Each wheel module of a hull-climbing robot steers about an upright spindle. Design that spindle; 60 a year are needed.

Heights count from the lower face of the slewing ring, on the steering axis:

- Ring: its outer race, 120 mm across and 15 high, turns with the spindle and takes eight M5 on a 105 mm circle. Its still inner race has a 55 mm bore.
- Deck: a 34 mm hole from +12 up; a 30 mm lip seal at +25 to +32.
- Steering lever: 22 mm square hole, +34 to +54, up to 195 N m.
- Angle sensor: reads a 6 × 3 mm magnet whose top is at +58.
- Roll pin: 16 mm, horizontal along the travel, at −24. Its two bushes face each other 52.2 mm apart, centred 15 mm outboard of the axis.
- Module housing: flat top at −42. Roll must stop at about 5° either way.

Traction reaches 2,800 N at the hull, 239 mm below the datum. Salt spray.

One piece has to join a round ring, a square lever and an offset pin. I turn it from 7075-T6 bar, then mill the tongue, the square and the holes.

The 126 mm flange has a 2 mm rim that centres the ring, and a shallow relief keeps it off the still inner race. Above it the stem is 30 mm for the seal.

The square is 21.92 mm, 0.04 a side under the lever's, so it always goes on. At 195 N m its foot sees about 195,000 / (0.208 × 21.9³) = 89 MPa. A 9 mm nose carries the magnet.

The tongue below is 52 × 60 mm and sits 15 mm off the axis. At the pin's hole, 44 mm of its width remains: 2,800 N × 215 mm / (44 × 52² / 6) is about 30 MPa. Its flat underside ends 2.5 mm above the housing, so its edges stop the roll at 4.9° without a separate stop. A cross hole takes an M8 set screw that holds the pin.

Bare 7075-T6 would pit in salt spray, and the seal's lip would wear a track in the soft stem. So the spindle is hard-anodised 0.03 mm thick and sealed in hot water, and the stem is then polished under the seal. Half of the coat grows outward, so I cut the ring's seat and the pin's hole 0.03 mm over size and the square 0.03 mm under, and the coat brings them to the model's sizes. The threads are masked, and their screws are set in threadlocker, which keeps the salt out.

The model, in CadQuery:

```python
"""Spindle. Its tongue stands over the axle; z counts from the hull"""

import cadquery as cq

PIVOT_INSET = 15  # the steering axes lie so far inboard of the axles, which keeps their rings under the decks
TYRE_D = 200
AXLE_Z = TYRE_D / 2
SLIP = 0.04  # clearance of a pilot or a keyed seat

HOUSING_Z = (-78, 97)
ROLL_Z = 115
ROLL_D = 16
ROLL_GAP = 2.5
LUG_X = 28
FRAME_T = 20
FRAME_Z = 235
DECK_Z = FRAME_Z + FRAME_T
DECK_T = 16
DECK_TOP = DECK_Z + DECK_T
RING_D = 120
RING_T = 15
SPINDLE_SCREWS = (52.5, 22.5, 360, 8)  # radius, first angle, span, count
RING_BOSS = (78, 1)
SPINDLE_RELIEF = (90, 0.5)
SLEWING_Z = DECK_Z - RING_BOSS[1] - RING_T
SPINDLE_D, SPINDLE_FLANGE_T, SPINDLE_RIM, SPINDLE_STEM, TONGUE_W = 126, 7, 2, 30, 60
SPINDLE_Z = AXLE_Z + HOUSING_Z[1] + ROLL_GAP
LEVER_T = 20
LEVER_SQUARE = 22
LEVER_Z = DECK_TOP + 2
SQUARE_PLAY = 0.08  # between spindle and lever, whose set screw takes it up
SPINDLE_SQUARE = LEVER_SQUARE - SQUARE_PLAY
BRIDGE_H = 27


def disc(d, z0, z1):
    return cq.Workplane("XY", origin=(0, 0, z0)).circle(d / 2).extrude(z1 - z0)


def block(length, width, corner, z0, z1, x=0):
    """An upright block with rounded corners."""
    return (
        cq.Workplane("XY", origin=(x, 0, z0))
        .rect(length, width)
        .extrude(z1 - z0)
        .edges("|Z")
        .fillet(corner)
    )


LEVER_TOP = LEVER_Z + LEVER_T
SPINDLE_TOP = DECK_TOP + BRIDGE_H - 1  # the sensor's magnet lies 3 under the sensor

under, rim, pin, (relief, deep) = SLEWING_Z - SPINDLE_FLANGE_T, SLEWING_Z + SPINDLE_RIM, AXLE_Z + ROLL_Z, SPINDLE_RELIEF

# hard-anodised 0.03 thick, with its threads masked; all sizes are those after coating
# flange, with the seat of the slewing ring and its relief
spindle = (
    disc(SPINDLE_D, under, rim)
    .edges("%CIRCLE")
    .chamfer(0.5)
    .cut(disc(RING_D + SLIP, SLEWING_Z, rim))
    .cut(disc(relief, SLEWING_Z - deep, SLEWING_Z))
)

# stem, tongue and lever square
spindle = (
    spindle
    .union(disc(SPINDLE_STEM + 10, SLEWING_Z - deep, rim + 6).edges(">Z").chamfer(1))
    .union(disc(SPINDLE_STEM, rim + 6, LEVER_Z).edges(">Z").chamfer(0.8))
    .union(block(2 * (LUG_X - 2), TONGUE_W, 4, SPINDLE_Z, under, x=PIVOT_INSET))
    .union(block(SPINDLE_SQUARE, SPINDLE_SQUARE, 4, LEVER_Z, LEVER_TOP))
    .union(disc(9, LEVER_Z, SPINDLE_TOP).edges(">Z").chamfer(0.3))
)

# roll pin, its set screw, the ring's screws and the magnet
roll_bore = cq.Workplane("YZ", origin=(PIVOT_INSET + LUG_X, 0, pin)).circle(ROLL_D / 2).extrude(-2 * LUG_X)
side_bore = cq.Workplane("XZ", origin=(PIVOT_INSET, TONGUE_W / 2, pin)).circle(8 / 2).extrude(TONGUE_W / 2)
screw_bores = (
    cq.Workplane("XY", origin=(0, 0, SLEWING_Z))
    .polarArray(*SPINDLE_SCREWS)
    .circle(5 / 2)
    .extrude(-SPINDLE_FLANGE_T)
)
spindle = (
    spindle
    .cut(roll_bore)
    .cut(side_bore)
    .cut(screw_bores)
    .cut(disc(6.1, SPINDLE_TOP - 3, SPINDLE_TOP))
)

result = spindle
```
